An underwater arm's first joint turns round a fixed rotor, which is held above and below by a light plate, two to an arm and four a year. From the rotor's axis, the plate grips a spline of 18 round flutes, 4.2 mm wide on a 39 mm circle, and is carried by the flat face of a block that begins 28 mm wide at 95 mm behind, is 146 wide from 127 on and has a step at 167; hoses come through the block at 136, the turning barrel's face lies 2 mm away with a resolver ring of 78 by 56 by 3.7 mm between, and at both ends of the swing the raised arm's corner comes to 88 mm behind and 38 aside. A bush's flange, 52 mm across, stands 1.9 mm out of the barrel and runs on a 0.5 mm shim against the plate; on the upper plate three M5 screws, 31 mm to each side of the axis and 157 behind it, hold a cover over the hoses. With the arm turned sideways and its drives stalled, the rotor pushes each plate sideways with 42 kN and twists it with 750 N m.

The side push acts 145 mm ahead of the fixing, so the plate must resist turning on its block. Two 20 mm dowels stand 108 mm apart in ears that use the block's full width. Each takes (42 × 0.145 + 0.75) / 0.108 = 63 kN from the moment and 21 from the push, together 67 kN, or 185 MPa on 18 mm of plate. Four M10 screws clamp it.

Between ears and rotor, two coves of 45 mm radius leave a waist of 68 mm, which clears the raised arm's corner by about 3 mm. The waist bears about 310 MPa, which calls for titanium grade 5; steel as strong would weigh far more.

The spline is broached 0.03 mm tight and pressed on, so the rotor has no backlash. The dowel holes are reamed with the block's afterwards, because the spline alone sets the angle. A 3 mm recess takes the resolver, and an 18 mm hole passes the hoses.

The part in CadQuery (millimetres):

```python
"""Azimuth cheek."""

from math import acos, atan2, cos, hypot, pi, sin
import cadquery as cq

PAD_W = 146
SIDE_GAP = 2
BUSH_FLANGE = 1.9
SHIM_T = 0.5
THRUST_PLAY = 0.025
SHIM_SEAT = SHIM_T + THRUST_PLAY + BUSH_FLANGE - SIDE_GAP
FLUTE, SPLINE_PRESS = 4.2, 0.03  # the round-toothed spline between rotor and cheeks is pressed, and has no backlash
RESOLVER_D = 78
RESOLVER_BORE = 56
RESOLVER_SUNK = 3
RESOLVER_LEAD = (RESOLVER_D + RESOLVER_BORE) / 4
R, JOURNAL, SPLINE, TEETH = 64, 40, 39, 18
CHEEK_T, CHEEK_LENGTH, CHEEK_HALF, EARS = 18, 165, 54, -125
SCREWS = [(x, y) for x in (-151, -122) for y in (-26, 26)]
SCREW_CLEAR, SCREW_SINK, SINK_DEPTH = 11, 18, 10.5
DOWEL, DOWELS = 20, [(-145, -54), (-145, 54)]
WAY, WAY_D = -136, 18
WAIST, WAIST_R = 68, 45  # of these cheeks: the raised upper arm swings into its coves at the azimuth's ends
COVER_SCREW_Y = 31
COVER_SCREWS = [(0, -COVER_SCREW_Y), (0, COVER_SCREW_Y), (8 - CHEEK_LENGTH, 0)]


def make_cheek_blank():
    """Its inner face lies on z = 0."""
    lean = acos(R / hypot(CHEEK_LENGTH, CHEEK_HALF)) + atan2(CHEEK_HALF, CHEEK_LENGTH)
    x, y = R * cos(pi - lean), R * sin(pi - lean)
    waist_x = EARS + WAIST_R

    plate = (
        cq.Workplane("XY")
        .moveTo(x, y)
        .lineTo(-CHEEK_LENGTH, CHEEK_HALF)
        .lineTo(-CHEEK_LENGTH, -CHEEK_HALF)
        .lineTo(x, -y)
        .threePointArc((R, 0), (x, y))
        .close()
        .extrude(CHEEK_T)
    )
    ears = (
        cq.Workplane("XY")
        .box(waist_x + CHEEK_LENGTH, PAD_W, CHEEK_T, centered=(False, True, False))
        .translate((-CHEEK_LENGTH, 0, 0))
    )
    coves = (
        cq.Workplane("XY")
        .pushPoints([(waist_x, side * (WAIST / 2 + WAIST_R)) for side in (-1, 1)])
        .circle(WAIST_R)
        .extrude(CHEEK_T)
    )
    body = plate.union(ears).cut(coves)
    body = (
        body.edges("|Z")
        .filter(lambda e: abs(e.Center().x - waist_x) < WAIST_R and abs(e.Center().y) > WAIST / 2 + 1)
        .fillet(6)
    )
    body = body.edges("|Z and <X").fillet(5)
    body = body.faces(">Z").edges().chamfer(2)

    bore_r = (SPLINE - 4) / 2
    lead_in = (
        cq.Workplane("XZ")
        .polyline([(0, SHIM_SEAT), (bore_r + 0.6, SHIM_SEAT), (bore_r, SHIM_SEAT + 0.6), (0, SHIM_SEAT + 0.6)])
        .close()
        .revolve(360, (0, 0), (0, 1))
    )
    resolver = (
        cq.Workplane("XY")
        .circle((RESOLVER_D + 0.2) / 2)
        .circle((RESOLVER_BORE - 0.2) / 2)
        .extrude(RESOLVER_SUNK)
    )
    body = (
        body.cut(cq.Workplane("XY").circle(bore_r).extrude(CHEEK_T))
        .cut(cq.Workplane("XY").circle((JOURNAL + 13) / 2).extrude(SHIM_SEAT))
        .cut(lead_in)
        .cut(resolver)
    )

    def outside(points):
        return body.faces(">Z").workplane(origin=(0, 0, CHEEK_T)).pushPoints(points)

    body = outside(SCREWS).cboreHole(SCREW_CLEAR, SCREW_SINK, SINK_DEPTH)
    body = outside(DOWELS).hole(DOWEL)
    body = outside([(WAY, 0)]).hole(WAY_D)  # for the lines
    body = outside([(-RESOLVER_LEAD, 0)]).hole(6.5)  # for the resolver's lead
    body = outside([(WAY + 20, 0)]).hole(6)  # for a jacking screw
    # Blind threads, drilled three pitches deeper; they take a puller too
    body = outside(COVER_SCREWS).hole(5, 6.5)
    body = outside(COVER_SCREWS).hole(4.2, 6.5 + 3 * 0.8)
    return body


def cheek_spline():
    flutes = (
        cq.Workplane("XY")
        .polarArray(SPLINE / 2, 0, 360, TEETH)
        .circle((FLUTE + SPLINE_PRESS) / 2)
        .extrude(CHEEK_T)
    )
    return cq.Workplane("XY").circle((SPLINE - SPLINE_PRESS) / 2).extrude(CHEEK_T).cut(flutes)


result = make_cheek_blank().cut(cheek_spline())
```
